- Door for a small electrical cabinet on a surface grinder. Inside, a rectifier feeds the magnetic chuck with 110 V DC, 1.4 A, and its waste heat must leave without a fan.
- The cabinet's open front is 275 mm wide and 460 mm high. The door's outer face lies 18 mm in front of the cabinet's edge.
- A foam seal on the door is pressed to 6 mm against that edge.
- Two hinges have their axis 10 mm outside the right edge, 140 mm above and below mid-height. Their leaves meet the door's side 3 to 13 mm in front of the cabinet's edge.
- A 22 mm quarter-turn latch sits 30 mm from the left edge, at mid-height.
- An M5 earth stud sits 35 mm from the right edge and 30 mm from the bottom.
- Fingers must not reach live parts. Workshop air carries coolant mist.
- 60 a year.

Sixty doors a year suit laser-cut, folded sheet, which needs no tooling of its own. The door is a shallow pan of 2 mm steel, as large as the cabinet's front.

Its rim is 12 mm deep, which leaves exactly the 6 mm for the pressed seal. The rim stiffens the panel against the seal's push, and gives the hinge leaves 7 mm of steel to be welded to. The corners are relieved for folding, then welded and painted.

The door has no vents. Slots near its bottom and top would let warm air rise out, but six of them, some 40 cm² in all, would also let coolant mist past the foam seal and onto live parts. The closed panel keeps out mist and fingers alike.

The heat leaves through the steel: door, sides and top of the cabinet, which is 195 mm deep, have 0.36 m² and shed about 2 W per degree. A loss of 30 W, a fifth of the 154 W that the rectifier delivers, would warm the air inside by some 15 K; the loss on its data sheet must be checked against that.

A 22.5 mm hole takes the latch, and a 5 mm hole the earth stud. The stud is needed because hinges and foam seal are no dependable earth path for a painted door.

The model, in FreeCAD:

```python
"""Rectifier door.

The origin is the middle of the outer face. Seen from the front, x points right, y down and z into the cabinet.
"""

import math

import FreeCAD as App
import Part
from FreeCAD import Vector

LATCH_INSET = 30
RECTIFIER = (275, 460, 195)
DOOR_DEPTH = 18
DOOR_SHEET = 2
DOOR_GAP = 6
UP = Vector(0, 0, 1)


def block(x0, x1, y0, y1, z0, z1):
    corner = Vector(min(x0, x1), min(y0, y1), min(z0, z1))
    return Part.makeBox(abs(x1 - x0), abs(y1 - y0), abs(z1 - z0), corner)


def bore(start, end, d, x, y):
    """A cutter along z that runs 1 mm past both ends."""
    return Part.makeCylinder(d / 2, end - start + 2, Vector(x, y, start - 1))


def folded(width, length, depth, t):
    """A channel of sheet thickness t along y, open toward +z; its bends have the inner radius t."""
    x, r = width / 2, 2 * t
    c = x - r  # the bends' centres are at x = -c and c, z = r
    far, near = r * math.sqrt(0.5), t * math.sqrt(0.5)

    def p(u, v):
        return Vector(u, -length / 2, v)

    section = [
        Part.LineSegment(p(-x, depth), p(-x, r)),
        Part.Arc(p(-x, r), p(-c - far, r - far), p(-c, 0)),
        Part.LineSegment(p(-c, 0), p(c, 0)),
        Part.Arc(p(c, 0), p(c + far, r - far), p(x, r)),
        Part.LineSegment(p(x, r), p(x, depth)),
        Part.LineSegment(p(x, depth), p(x - t, depth)),
        Part.LineSegment(p(x - t, depth), p(x - t, r)),
        Part.Arc(p(x - t, r), p(c + near, r - near), p(c, t)),
        Part.LineSegment(p(c, t), p(-c, t)),
        Part.Arc(p(-c, t), p(-c - near, r - near), p(t - x, r)),
        Part.LineSegment(p(t - x, r), p(t - x, depth)),
        Part.LineSegment(p(t - x, depth), p(-x, depth)),
    ]
    face = Part.Face(Part.Wire([s.toShape() for s in section]))
    return face.extrude(Vector(0, length, 0))


def pan(width, height, depth, t):
    """A folded box on z = 0, open toward +z, with relieved corners."""
    x, y, relief = width / 2, height / 2, 2 * t + 0.5
    body = folded(width, height - 2 * relief, depth, t)
    parts = [folded(height, width - 2 * relief, depth, t).rotated(Vector(0, 0, 0), UP, 90)]
    for side in (-1, 1):
        parts.append(block(side * x, side * (x - t), -y, y, relief, depth))
        parts.append(block(t + 1 - x, x - t - 1, side * y, side * (y - t), relief, depth))
    return body.multiFuse(parts).removeSplitter()


def earth_stud(width, height):
    return width / 2 - 35, 30 - height / 2


def door_shell(width, height):
    x, y = earth_stud(width, height)
    shell = pan(width, height, DOOR_DEPTH - DOOR_GAP, DOOR_SHEET)
    return shell.cut([
        bore(0, DOOR_SHEET, 22.5, LATCH_INSET - width / 2, 0),
        bore(0, DOOR_SHEET, 5, x, -y),
    ])


door = door_shell(*RECTIFIER[:2])  # without vents, which would let coolant mist in

result = door
Part.show(result)
```
